The iron of a 550 W, three-phase, two-pole motor at 200 Hz has to carry the field and hold the winding. Sizes are from the motor's axis, in mm.
- Rotor: 37.4 diameter, 60 long, with a running gap of 0.25 to 0.35.
- Winding: 108 turns a phase of 0.75 wire, each slot lined with 0.25 paper. Copper may fill less than half of a slot.
- Field in the gap: 0.57 T at its peak. Keep the iron under 1.6 T.
- Housing: aluminium, bore 70 H7, heated for fitting. It reaches about 110 °C at worst, and the core must still grip there.
- Torque 2.1 Nm. An M5 screw through the housing at mid length, its tip 33.5 from the axis, backs up the grip; the core is set by eye within 2.5° either way.
- 1,500 a year.

At 200 Hz solid iron would overheat, so the core is a stack of 0.35 mm M270-35A sheets, stamped and interlocked. Sixty millimetres take 171 of them, about 257,000 a year, which pays for the tool. Bore and outside are then ground.

Eighteen slots give three per pole and phase. With 36 conductors in each, 18 × 36 / 6 = 108 turns. The copper fills 44% of a slot.

The teeth are 2.5 wide and see 0.57 × 6.63 / 2.5 = 1.51 T. The yoke is 8.56 deep and sees 0.57 × 19 / 8.56 = 1.27 T. The bore of 38 leaves a 0.3 gap.

The outside is 70.12 h6, 0.07 to 0.12 tight. The loosest fit lasts to about 112 °C. A notch 8 wide behind a tooth takes the screw with 1.5 to spare on each side, the 2.5° asked. The notch sets where the slots end. At 27.5 from the axis they would leave 6 of yoke there, which would see 1.8 T and exceed the limit. They end at 26.5, so the yoke at the notch is 7 deep and sees 0.57 × 19 / 7 = 1.55 T. Teeth of 2.5, not 2.8, give the copper back some of the room that this takes. The designers of the winding and of the slots' paper are asked to suit these slots.

The model, in FreeCAD:

```python
"""Stator core."""

import math
import FreeCAD as App
import Part
from FreeCAD import Vector

BORE = 70
CORE_L = 60
STATOR_BORE = 38
STATOR_D = BORE + 0.12  # H7/u6: the aluminium still grips it at 110 °C
SLOTS, SLOT_IN, SLOT_OUT, SLOT_MOUTH, SLOT_R, TOOTH = 18, 20, 26.5, 2, 0.8, 2.5
NOTCH_W = 8
NOTCH_R = 33.5


def slot(inset=0, mouth=0):
    """A stator slot on the x axis, between teeth of even width, inset from its walls and from its mouth."""
    half = math.pi / SLOTS
    side = [(x, x * math.tan(half) - (TOOTH / 2 + inset) / math.cos(half)) for x in (SLOT_OUT - inset, SLOT_IN + mouth)]
    points = [Vector(x, y, 0) for x, y in side] + [Vector(x, -y, 0) for x, y in side[::-1]]
    room = Part.Face(Part.makePolygon(points + points[:1])).extrude(Vector(0, 0, CORE_L))
    corners = [e for e in room.Edges if e.BoundBox.ZLength > CORE_L / 2]
    return room.makeFillet(SLOT_R - inset, corners)


stock = 0

# The outline, with the notch behind a tooth
radius = (STATOR_D + stock) / 2
x = NOTCH_W / 2
y = -math.sqrt(radius**2 - x**2)
rim = Part.Arc(Vector(x, y, 0), Vector(0, radius, 0), Vector(-x, y, 0)).toShape()
notch = Part.makePolygon([Vector(-x, y, 0), Vector(-x, -NOTCH_R, 0), Vector(x, -NOTCH_R, 0), Vector(x, y, 0)])
core = Part.Face(Part.Wire([rim] + notch.Edges)).extrude(Vector(0, 0, CORE_L))

room = slot()
opening = Part.makeBox(4, SLOT_MOUTH, CORE_L, Vector(SLOT_IN - 2, -SLOT_MOUTH / 2, 0))
cuts = [Part.makeCylinder((STATOR_BORE - stock) / 2, CORE_L)]
for i in range(SLOTS):
    for tool in (room, opening):
        cuts.append(tool.rotated(Vector(0, 0, 0), Vector(0, 0, 1), i * 360 / SLOTS))

result = core.cut(cuts)
Part.show(result)
```
